- Top front bar of a small transfer chamber, 290 mm wide, on the side of a glove box. It lies above the doorway, holds the front edge of the roof pane and gives the door something to shut against.
- Datum: the chamber's top front edge, at the end next to the glove box.
- Corner blocks fill 0 to 20 and 270 to 290 mm. Their legs, 17.08 mm across, reach 18 mm into the bar and are open towards its underside.
- Roof pane: 3 mm, lying 3 to 6 mm below the top face, its edge 23 mm behind the front. Its conductive rubber channel is 10 mm deep and squeezed from 6.6 to 6 mm wide.
- Door seal: a 6 mm strip that presses on the front face, 2.5 to 8.5 mm below the top, in a 2.7 mm gap.
- A steel strike for the door's 4 kg magnet sits on the underside. Its two 2.9 mm tapping screws are 33 and 57 mm along and 14.3 mm behind the front. Pull: 39 N, forward.
- 300 a year, at -20 to +70 °C. Static drains through the bar.

The bar borders a pane on one side and a doorway on the other, so it has one groove and otherwise plain faces. It is extruded in 6063-T6, which forms tube and groove together and conducts charge away.

The tube is 20 mm square with 1.5 mm walls, to fit the corner legs, and 250 mm long. The groove runs along the top face, 6 mm wide and 10 mm deep, and its lips are cut at 45° at the ends. The front face has neither lip nor hole, so the door's seal meets a flat seat.

Two 2.3 mm pilot holes in the underside take the strike's tapping screws. Each screw carries about 20 N sideways, which presses on the wall with 20 / (2.9 x 1.5) = 4.6 MPa. No nut or insert is needed.

Even with the magnet's 39 N at mid-length, the bar would bend by only 39 x 250³ / (48 x 69,000 x 6,370) = 0.03 mm. The 2.7 mm seal gap hardly changes.

CAD program (FreeCAD, mm):

```python
"""Chamber head.

The origin is the middle of the top front edge: x runs towards the glove box, y to the back and z down.
A point at x lies 145 - x mm along from the brief's datum.
"""

import FreeCAD as App
import Part
from FreeCAD import Vector

TUBE, WALL, LIP, GROOVE, EDGE_R = 20, 1.5, 10, 6, 1.5
CHAMBER_W = 290
GAP = 2.7
CATCH_IN = 14.5
CATCH_POLE = 8.5
DOOR_CATCH_X = 100
STRIKE_HOLE = 14
STRIKE_PITCH = 24
PILOT_29 = 2.3


def pair(pitch, middle=0):
    return [middle - pitch / 2, middle + pitch / 2]


def clear(span):
    """The length of the bar between two square corners."""
    return span - 2 * TUBE


STRIKE_IN = CATCH_IN + CATCH_POLE + STRIKE_HOLE - TUBE - GAP

length = clear(CHAMBER_W)

piece = Part.makeBox(length, TUBE, TUBE, Vector(-length / 2, 0, 0))
piece = piece.makeFillet(EDGE_R, [e for e in piece.Edges if e.CenterOfMass.Length < 1e-6])
bore = TUBE - 2 * WALL
piece = piece.cut(Part.makeBox(length, bore, bore, Vector(-length / 2, WALL, WALL)))

# a groove between two square corners
end = length / 2 - LIP
lips = []
for z in (0, WALL + GROOVE):
    profile = Part.makePolygon([
        Vector(-length / 2, TUBE, z),
        Vector(length / 2, TUBE, z),
        Vector(end, TUBE + LIP, z),
        Vector(-end, TUBE + LIP, z),
        Vector(-length / 2, TUBE, z),
    ])
    lips.append(Part.Face(profile).extrude(Vector(0, 0, WALL)))
piece = piece.multiFuse(lips).removeSplitter()

for x in pair(STRIKE_PITCH, DOOR_CATCH_X):
    piece = piece.cut(Part.makeCylinder(PILOT_29 / 2, 2 * WALL, Vector(x, STRIKE_IN, TUBE - WALL)))

result = piece
Part.show(result)
```
